This hollow shaft carries a joint motor's rotor and drives the cam of a strain wave gear. We need 8,000 a year. Distances run rearward from the face on which the cam seats.

- Cam: 22 mm H6 bore, three M3 screws on a 30 mm circle. Its rear recess is 38 mm across and 3.5 mm deep.
- Front bearing 20 × 32 × 7, from 6.5 to 13.5 mm.
- Rotor, 20 mm bore, bonded, from 13.5 to 28 mm.
- Brake star on a 17 × 18 × 4 tolerance ring, from 29.1 mm; it slips at 1.1 N m.
- Rear bearing 17 × 26 × 5, from 34 to 39 mm.
- Encoder ring, 17 mm bore, bonded behind that bearing.
- A fixed-length 12 mm cable tube passes through. A 12 × 16 × 3 seal at the front and a 12 × 14 × 6 bush at the rear run on it.
- 2,500 rpm; 1.15 N m, twice that for seconds. Grease at the front.

Everything sits on one axis, so the shaft is turned from 42CrMo4 bar. The steel gives hard-wearing bearing seats and holds M3 threads in a thin flange.

Diameters step down toward the rear, so rotor, star, rear bearing and encoder ring all slide on from that end. The front bearing stops against a 23 mm shoulder. The flange is 37 mm across and 3.5 mm thick, which fills the cam's recess without adding length; a 22 mm pilot centres the cam.

Bearing seats are slightly oversize for a press fit. The rotor and encoder seats are 0.05 mm under, to leave room for the bond. A groove 17 mm in diameter and 4.1 mm wide keeps the tolerance ring in place.

The bore is 13 mm and opens to 16 mm for the seal and 14 mm for the bush. Under the ring's groove 2 mm of wall remain. The brake's 1.1 N m gives only about 1.7 MPa of shear there, so the seats set the sizes, not strength.

The model, in CadQuery:

```python
"""Rotor shaft L. The face on which the cam seats lies at z = -26.5, and the rear is toward -z."""

import math
import cadquery as cq

LEAD_IN = 0.3
PRESS = 0.01
SLIP = 0.025
CENTRING = 0.005  # on the radius: the pilots that centre the gear's three parts are H6/h6
COLLAR_FROM = 3
SHAFT_BORE_R = 6.5
FRONT_BEARING, REAR_BEARING = (20, 32, 7), (17, 26, 5)  # 6804 and 6803, both with contact seals
SHAFT_SEAL, TUBE_BUSH, SLIP_RING = (12, 16, 3), (12, 14, 6), (17, 18, 4)


class STAR:
    thick = 2
    length = 5.2


SHIELD = 7
SHAFT_NOSE = 5


class LARGE:
    bearing, gear_length = (60, 76, 8), 17
    cam_recess, cam_circle, cam_screw = 3.5, 15, 3
    cam_flange, flange_thick, cam_pilot = 18.5, 3.5, 11
    shoulder, stack_length, overhang, star_gap = 11.5, 18, 1.5, 1.5

    race = -COLLAR_FROM - bearing[2]  # back of the crossed roller bearing
    cup = race - 2  # seat of the flexspline
    gear = cup - gear_length  # back of the gear
    hub = gear - 3 - FRONT_BEARING[2]  # where the rotor's hub meets the front bearing
    stack = hub + overhang  # front of the stator's laminations
    star = stack - stack_length - star_gap
    shield = star - STAR.thick - 0.5


def eased(points):
    """An outline of (r, z); a third number breaks that corner by so much."""
    out = []
    for before, p, after in zip(points[-1:] + points[:-1], points, points[1:] + points[:1]):
        if len(p) == 2:
            out.append(p)
        else:
            out += [tuple(a + (b - a) * p[2] / math.dist(p[:2], q[:2]) for a, b in zip(p[:2], q)) for q in (before, after)]
    return out


def rotor_shaft_outline(s):
    front, rear, web, end = FRONT_BEARING[0] / 2, REAR_BEARING[0] / 2, s.gear + s.cam_recess, s.shield - SHIELD - 3
    race, land, groove, stop = s.shield - REAR_BEARING[2], SLIP_RING[1] / 2 - SLIP, slip_groove(s), s.star - STAR.thick + STAR.length + 0.1
    nose, seal, bush, pilot = s.gear + SHAFT_NOSE, SHAFT_SEAL[1] / 2, TUBE_BUSH[1] / 2, s.cam_pilot - CENTRING
    return [(bush, end, 0.2), (rear - SLIP, end, LEAD_IN), (rear - SLIP, race - 0.2), (rear + PRESS / 2, race), (rear + PRESS / 2, s.shield), (land, s.shield),
            (land, groove[0]), (SLIP_RING[0] / 2, groove[0]), (SLIP_RING[0] / 2, groove[1]), (land, groove[1]), (land, stop),
            (front - SLIP, stop, LEAD_IN), (front - SLIP, s.hub - 0.2), (front + PRESS / 2, s.hub), (front + PRESS / 2, s.gear - 3), (s.shoulder, s.gear - 3),
            (s.shoulder, web - s.flange_thick), (s.cam_flange, web - s.flange_thick), (s.cam_flange, web), (pilot, web), (pilot, nose, LEAD_IN),
            (seal, nose, 0.2), (seal, nose - SHAFT_SEAL[2]), (SHAFT_BORE_R, nose - SHAFT_SEAL[2]), (SHAFT_BORE_R, end + TUBE_BUSH[2]), (bush, end + TUBE_BUSH[2])]


def slip_groove(s):
    return s.shield + 0.9, s.shield + 1 + SLIP_RING[2]


s = LARGE

cam_holes = (
    cq.Workplane("XY", origin=(0, 0, s.gear - 3))
    .polarArray(s.cam_circle, 0, 360, 3)
    .circle(s.cam_screw / 2)
    .extrude(3 + s.cam_recess)
)

result = (
    cq.Workplane("XZ")
    .polyline(eased(rotor_shaft_outline(s)))
    .close()
    .revolve(360, (0, 0, 0), (0, 1, 0))
    .cut(cam_holes)
)
```
